This part presses the packing round a valve's 35 mm stem. Take positions from the pipe's axis, outward along the stem.

The packing ends at 136 mm, in a box of 45 mm bore that opens at the body's face at 142.7. Two M10 studs stand 42 mm either side of the stem. Springs on them push inward with 2.3 kN each, through two loose plates that lie on this part with their undersides at 159 mm. As the packing wears, the part must be able to follow it inward by 4 mm.

A bracket's wall covers the body's face out to 149 mm. It has a slot 60 by 122 mm round the stem, long in line with the studs, and the part has to move into it. Expect splashes of liquor. Quantity: 600 a year.

The total height is set at 23 mm, from the packing at 136 to the plates at 159. I divide it into a nose of 13 and a flange of 10. The flange's underside is then at 149 mm, 6.3 above the body, so the 4 mm of take-up is free.

Just outside the nose the flange bends under 2.3 kN on a 19.6 mm arm. It is 46 mm wide there, which gives about 60 MPa. That suits 316, turned and milled, which also stands the splashes.

The outline is a rounded diamond, about 57 by 110 mm. It is wide at the stem and narrow at the studs, and passes through the bracket's slot.

The nose is 44.8 mm across and the bore 35.4, so it guides in the box and doesn't touch the stem. The stud holes are 11 mm, loose enough to let the part settle square on the packing.

The part in FreeCAD (millimetres):

```python
"""Gland. z runs inward along the stem, from the face under the plates (159 mm from the pipe's axis) to the packing at z = 23."""

import FreeCAD as App
import Part
from FreeCAD import Vector

STEM_D = 35
BOX_D = 45
GLAND_NOSE = 13
GLAND_T = 10
GLAND_STUD = 42


def gland_outline():
    return [(-30, 0), (-13, -GLAND_STUD - 13), (13, -GLAND_STUD - 13), (30, 0), (13, GLAND_STUD + 13), (-13, GLAND_STUD + 13)]


def upright_edges(shape):
    return [e for e in shape.Edges if e.BoundBox.ZLength > GLAND_T / 2]


points = [Vector(x, y, 0) for x, y in gland_outline()]
plate = Part.Face(Part.makePolygon(points + points[:1])).extrude(Vector(0, 0, GLAND_T))
plate = plate.makeFillet(12, [e for e in upright_edges(plate) if abs(e.CenterOfMass.y) > GLAND_STUD])
plate = plate.makeFillet(27, [e for e in upright_edges(plate) if abs(e.CenterOfMass.y) < 1])

nose = Part.makeCylinder(BOX_D / 2 - 0.1, GLAND_NOSE, Vector(0, 0, GLAND_T))
nose = nose.makeChamfer(0.5, [e for e in nose.Edges if e.BoundBox.ZMin > GLAND_T + GLAND_NOSE / 2])

holes = [Part.makeCylinder((STEM_D + 0.4) / 2, GLAND_T + GLAND_NOSE + 2, Vector(0, 0, -1))]
for y in (GLAND_STUD, -GLAND_STUD):
    holes.append(Part.makeCylinder(11 / 2, GLAND_T + 2, Vector(0, y, -1)))

gland = plate.fuse(nose).cut(holes).removeSplitter()

result = gland
Part.show(result)
```
